- Nine radial ribs under a satellite's top end short of the centre. This part ties their lower flanges together, so that the top can't sag in the middle.
- Datum: the satellite's axis and the plane of the ribs' lower faces.
- Ribs stand every 40°, with their inner ends at radius 58 mm. Each takes one 3 mm rivet at radius 70 mm.
- An antenna's nut sits above the centre. Its spanner and lead need an 80 mm opening.
- Under 10 g at launch each rib pulls outward with about 650 N.
- Three a year, for use in vacuum.

Nine equal outward pulls are best held by a ring, which carries them mainly as tension. It is cut by laser from 1.5 mm 5052-H32 and needs no bend.

The ring is 170 mm across with an 85 mm opening, so the antenna's nut can be reached. Its 42.5 mm width, less one 3.1 mm hole, leaves 59 mm². The hoop force is 650 N / (2 sin 20°) = 950 N, or 16 MPa.

The outside reaches 15 mm beyond the rivet circle. The rivets are the tighter point: 650 N on a 3 mm shank is about 92 MPa in shear, so their alloy must be chosen for that.

The model, in FreeCAD:

```python
"""Top hub."""

import FreeCAD as App
import Part
from FreeCAD import Vector
from math import cos, radians, sin

FACETS = 18
STEP = 360 / FACETS
CORNERS = [k * STEP for k in range(FACETS)]
RIVET_PLAY = 0.1
TOP_RIBS = CORNERS[::2]
HUB_RIVET = 70
HUB_D = 170
HUB_T = 1.5


def polar(radius, bearing):
    return radius * cos(radians(bearing)), radius * sin(radians(bearing))


def make_top_hub():
    base = Vector(0, 0, -HUB_T)
    hub = Part.makeCylinder(HUB_D / 2, HUB_T, base)
    holes = [Part.makeCylinder(HUB_D / 4, HUB_T, base)]
    for a in TOP_RIBS:
        x, y = polar(HUB_RIVET, a)
        holes.append(Part.makeCylinder((3 + RIVET_PLAY) / 2, HUB_T, Vector(x, y, -HUB_T)))
    return hub.cut(holes)


result = make_top_hub()
Part.show(result)
```
